- The conductor of a four-pole induction rotor: current induced in it turns the motor. 20,000 a year.
- Rotor core: laminated steel, 66.4 mm outside, 60 mm long, with 18 closed slots twisted by 15° over the length.
- Each slot runs from 21.3 to 32.6 mm radius. It is 2.6 mm wide at the inner end, each side flares 10°, and the outer end is round.
- Room beyond the core: the winding heads leave a 69.2 mm bore. Bearings and their hubs begin 34 mm from the core at the drive end and 24 mm at the fan end. The shaft is up to 23 mm across.
- Duty: 1.7 Nm at about 1,400 rpm in a 1,500 rpm field, all day, either way.
- The air gap is only 0.3 mm, so the finished rotor must be balanced at both ends.

Eighteen closed, twisted slots cannot take solid bars, so the cage is die-cast straight into the core. That joins bars and end rings without a single soldered joint.

- **Alloy:** A380 casts readily but conducts worse than pure aluminium. Bars of 47 mm² make up for part of that. Slip turns about 1.7 Nm x 10.5 rad/s = 18 W into heat in the rotor.
- **End rings:** with 18 bars and four poles, a ring carries 1.46 times the current of a bar. Its section is 104 mm², 2.2 times a bar's, so its current density is lower.
- **Ring size:** 65.4 mm outside covers every bar end and clears the winding heads by 1.9 mm. Rings are 8 mm long, with both sides drafted to leave the die.
- **Balancing pips:** six on each ring, 4 mm high on a 52 mm circle. Each weighs about 0.4 g and is clipped as needed. The metal enters through one of them.

CAD program (build123d, mm):

```python
"""Rotor cage."""

from functools import cache
from build123d import *

CORE_L = 60
BARS = 18
SKEW = 15
BAR_R, BAR_W, BAR_SIDE, END_RING, PIP_CIRCLE_R, PIP_H = 21.3, 2.6, 8.2, 8, 26, 4


def turned(profile, mode=Mode.ADD, plane=Plane.XZ, closed=False):
    """Revolves (radius, length) or (radius, length, blend) points about the plane's y; an open profile is closed along the axis."""
    with BuildSketch(plane) as section:
        Polygon(*[p[:2] for p in profile], *([] if closed else [(0, profile[-1][1]), (0, profile[0][1])]))
        for r, length, blend in (p for p in profile if len(p) == 3):
            fillet(section.vertices().sort_by_distance((r, length))[0], blend)
    return revolve(section.sketch, Axis(plane.origin, plane.y_dir), mode=mode)


def pear(r, width, side, flare):
    """A slot between parallel teeth, from radius r outward to a round end."""
    with BuildSketch() as slot:
        with BuildLine():
            sides = [PolarLine((r, s * width / 2), side, s * flare) for s in (-1, 1)]
            TangentArc(sides[0] @ 1, sides[1] @ 1, tangent=sides[0] % 1)
            Line(sides[1] @ 0, sides[0] @ 0)
        make_face()
    return slot.sketch


@cache
def rotor_bars():
    section = pear(BAR_R, BAR_W, BAR_SIDE, 180 / BARS)
    with BuildPart() as bars:
        with PolarLocations(0, BARS):
            add(Solid.extrude_linear_with_rotation(section.face(), (0, 0, 0), (0, 0, CORE_L), SKEW))
    return bars.part


END_RINGS = [[(19, z), (32.7, z), (32.3, z + h), (20, z + h)] for z, h in ((0, -END_RING), (CORE_L, END_RING))]


def end_rings():
    """Both rings of the cage, with the pips that are clipped to balance the rotor."""
    with BuildPart() as rings:
        for ring, way in zip(END_RINGS, (-1, 1)):
            turned(ring, closed=True)
            with BuildSketch(Plane.XY.offset(ring[-1][1])):
                with PolarLocations(PIP_CIRCLE_R, 6):
                    Circle(3.6)
            extrude(amount=PIP_H * way, taper=5)
    return rings.part


with BuildPart() as cage:
    add(rotor_bars())
    add(end_rings())

result = cage.part
```
